The rear part of a cabinet's top has to stay in place, with the exhaust duct connected, while a lid in front of it is lifted off for service. The body is 900 mm wide and supports it on 28 mm flanges along sides and rear; measured forward from the rear face, the lid ends at 240 mm, a 124 mm exhaust collar that carries its own duct rises on the centreline at 160 mm, and M5 nuts lie at 210 mm, 434 mm either side of centre, and at 18 mm, 285 and 315 mm either side. Two wall brackets are screwed down over the rear nuts and pull forward or back with up to 175 N each, people may press on the top by hand, the room is dry, and 400 are needed a year. Mains wiring runs below, so the panel must be earthed: its screws do this, on bare lands round the nuts, and through it they also link the body's rear and left side to earth.

Duct and wall brackets must stay put during service, so this panel covers only the rear 239 mm and leaves a 1 mm gap to the lid. It is 1 mm DC01, laser cut, folded and powder coated. On the underside, a land 12 mm across is masked round each screw hole, because a coat there would cut the earth to this panel and to the body parts linked through it.

Its front edge has no support for 900 − 2 × 28 = 844 mm. A bare 1 mm edge would give under a hand, so it is folded down into a rib 20 mm high. The rib is 832 mm long and ends 6 mm short of the side flanges, with 2 mm reliefs where the bend stops.

The collar passes through a 126 mm hole with 1 mm to spare all round, so the duct does not load the sheet. Six 6 mm holes match the M5 nuts. At the four rear ones, bracket, roof and body flange are clamped by the same screws. The brackets' pull therefore goes into the body at that point and does not have to cross the thin panel.

CAD program (build123d, mm):

```python
"""Roof. y runs back from the plane of the door faces, so the rear face lies on y = 490; the underside lies on z = 0."""

from build123d import *

WIDTH = 900
BODY_DEPTH = 450
FRONT = 40
HALF, REAR = WIDTH / 2, FRONT + BODY_DEPTH
THIN = 1
THICK = 3
BACK_PLAY = 1
BACK_Y = REAR - 2 * THIN - BACK_PLAY  # the back's inner face
TOP_FLANGE = 28
M5_HOLE = 6
SIDES = (-1, 1)
WALL_X = 300
WALL_PITCH = 30
LID_D, LID_GAP, RIB_H, RIB_X = 250, 1, 20, HALF - TOP_FLANGE - 6  # the lid comes off alone, with duct and wall brackets in place
ROOF_SIDE = [(s * (HALF - 16), LID_D + t * 30) for s in SIDES for t in SIDES]
ROOF_REAR = [(s * WALL_X + t * WALL_PITCH / 2, BACK_Y - 15) for s in SIDES for t in SIDES]
FAN_AT = (0, 330)
DUCT_D = 124


def folded(t, *points):
    """Section of a folded sheet, which lies left of the line through the points. A third number is that corner's radius."""
    face = [Vector(*p[:2]) for p in points]
    left = [(b - a).normalized().rotate(Axis.Z, 90) for a, b in zip(face, face[1:])]
    back = [p + (a + b) * (t / (1 + a.dot(b))) for p, a, b in zip(face, left[:1] + left, left + left[-1:])]
    turns = [1 if a.cross(b).Z > 0 else -1 for a, b in zip(left, left[1:])]
    with BuildSketch() as section:
        Polygon(*face, *back[::-1], align=None)
        for point, turn, near, far in zip(points[1:], turns, face[1:], back[1:]):
            radius = point[2] if len(point) > 2 else 2 * t if turn > 0 else t
            fillet(section.vertices().sort_by_distance(near)[0], radius)
            fillet(section.vertices().sort_by_distance(far)[0], radius - turn * t)
    return section.sketch


def block(plane, u, v, depth, radius=0, mode=Mode.ADD):
    """A rectangle over the ranges u and v, extruded from the plane."""
    with BuildSketch(plane) as outline:
        with Locations((sum(u) / 2, sum(v) / 2)):
            Rectangle(u[1] - u[0], v[1] - v[0])
        if radius:
            fillet(outline.vertices(), radius)
    extrude(outline.sketch, depth, mode=mode)


def span(size, middle=0):
    return middle - size / 2, middle + size / 2


def pierce(plane, d, points, reach=THICK):
    """Holes through the sheet that lies at the plane."""
    with BuildSketch(plane) as holes:
        with Locations(*points):
            Circle(d / 2)
    extrude(holes.sketch, reach, both=True, mode=Mode.SUBTRACT)


def roof_panel(depth, corner):
    """Its rib hangs from the edge on y = 0."""
    with BuildPart() as panel:
        with BuildSketch() as outline:
            with Locations((0, depth / 2)):
                Rectangle(WIDTH, depth)
            fillet(outline.vertices().group_by(Axis.Y)[-1], corner)
        extrude(amount=THIN)
        block(Plane.XY, span(2 * RIB_X + 4), (0, 3 * THIN), THIN, mode=Mode.SUBTRACT)  # bend reliefs
        extrude(Plane.YZ * folded(THIN, (depth / 2, THIN), (0, THIN), (0, THIN - RIB_H)), RIB_X, both=True)
    return panel.part


with BuildPart() as roof:
    add(Pos(0, LID_D + LID_GAP) * roof_panel(REAR - LID_D - LID_GAP, 2))
    pierce(Plane.XY, M5_HOLE, ROOF_SIDE[1::2] + ROOF_REAR)
    pierce(Plane.XY, DUCT_D + 2, [FAN_AT])

result = roof.part
```
